Each worm wheel in our camera head needs a target for its home sensor. On the tilt axis the same piece must also end the travel, 48° each way. With two per robot, that is 300 a year.

Datum: wheel axis, and the direction that the target faces at mid-range. The wheel's face has M3 threads 18 from the axis, on opposite sides, square to that direction. A 23.5 collar passes through. The teeth's root radius is 23.8, and an 18 mm worm runs 33 from the axis on the side away from the target.

The reflective sensor's face is 5 from the wheel's face. Its eye is 42 from the axis at 90° on the pan axis, and 43 at 39° on the tilt axis. The tilt stops are fixed 5 mm pins, 30 from the axis and 68.5° to each side. The drive can push against them with 3 N m.

One flat profile can be both sensor target and stop, so it is laser-cut from 2 mm S235, then tumbled and zinc plated. A flat plate needs no bending and takes the pins on its cut edges.

The ring is 44 mm across, inside the teeth's roots and clear of the worm. Its 24.5 mm bore passes the collar with 0.5 mm all round.

The pins set the tab's width. At 48° the pin's centre is 20.5° from the tab's middle, or 30 × sin 20.5° = 10.5 mm sideways. Less the pin's radius, that leaves 8 mm, so the tab is 16 mm wide. It reaches 46 mm out to cover the sensor's eye, with a 3 mm gap.

The pin meets the tab's edge 30 × cos 20.5° = 28 mm from the axis, so the stop gives 3/0.028 = 107 N. At the tab's root, 8 mm further in, that bends it to 107 × 8/85 = 10 MPa.

CAD program (build123d, mm):

```python
"""Home flag. Screwed to a worm wheel; its tab covers the home sensor at one end of the range, and on the tilt axis meets the stop pins"""

import math
from build123d import *

UP = (0, 0, 1)
RIGHT = (1, 0, 0)
FRONT = (0, 1, 0)
SIDES = (1, -1)
CUT = Mode.SUBTRACT


def both(*points):
    """The points on the right, then their mirror images on the left."""
    return [(s * p[0], *p[1:]) for s in SIDES for p in points]


def about(centre, size):
    return centre - size / 2, centre + size / 2


def at_z(z, points):
    return [(x, y, z) for x, y in points]


CLEAR = {3: 3.4, 4: 4.5, 5: 5.5, 6: 6.6, 8: 9}
SHEET_T = 2
FLAG_BORE, FLAG_D, FLAG_TAB, FLAG_SCREWS = 24.5, 44, (16, 46), both((18, 0))


def block(x, y, z, r=0, axis=Axis.Z, mode=Mode.ADD):
    """A block between limits, its edges along one axis rounded."""
    (x0, x1), (y0, y1), (z0, z1) = sorted(x), sorted(y), sorted(z)
    solid = Solid.make_box(x1 - x0, y1 - y0, z1 - z0, Plane((x0, y0, z0)))
    add(solid.fillet(r, solid.edges().filter_by(axis)) if r else solid, mode=mode)


def outline(corners):
    """A sketch through corners (u, v) or (u, v, radius)."""
    turns = []
    for before, corner, after in zip([corners[-1], *corners], corners, [*corners[1:], corners[0]]):
        p, r = Vector(*corner[:2]), corner[2] if len(corner) > 2 else 0
        a, b = (Vector(*before[:2]) - p).normalized(), (Vector(*after[:2]) - p).normalized()
        half = math.radians(a.get_angle(b)) / 2
        turns.append((p + a * r / math.tan(half), p + (a + b).normalized() * (r / math.sin(half) - r), p + b * r / math.tan(half)) if r else (p, None, p))
    edges = []
    for (start, middle, end), following in zip(turns, [*turns[1:], turns[0]]):
        if middle is not None:
            edges.append(Edge.make_three_point_arc(start, middle, end))
        if (following[0] - end).length > 1e-6:
            edges.append(Edge.make_line(end, following[0]))
    return Face(Wire(edges))


def spun(profile):
    """A solid of revolution about z from (radius, z) corners."""
    return Solid.revolve(Plane.XZ * outline(profile), 360, Axis.Z)


def facing(point, way):
    """A place at the point, its z axis along the way."""
    return Plane(point, x_dir=FRONT if abs(way[0]) > 0.999 else Vector(RIGHT) - Vector(way) * way[0], z_dir=way).location


def repeat(profile, points, way, mode):
    tool = spun(profile)
    add([tool.moved(facing(p, way)) for p in points], mode=mode)


def bosses(points, way, d, length, mode=Mode.ADD):
    repeat([(0, 0), (d / 2, 0), (d / 2, length), (0, length)], points, way, mode)


def holes(points, way, d, depth, lead=0):
    """Flat-ended holes from the points along the way, with or without a lead-in."""
    mouth = [(d / 2 + lead, 0), (d / 2, lead)] if lead else [(d / 2, 0)]
    repeat([(0, 0), *mouth, (d / 2, depth), (0, depth)], points, way, CUT)


with BuildPart() as flag:
    bosses([(0, 0, 0)], UP, FLAG_D, SHEET_T)
    block(about(0, FLAG_TAB[0]), (0, FLAG_TAB[1]), (0, SHEET_T), r=2)
    holes([(0, 0, 0)], UP, FLAG_BORE, SHEET_T)
    holes(at_z(0, FLAG_SCREWS), UP, CLEAR[3], SHEET_T)

result = flag.part
```
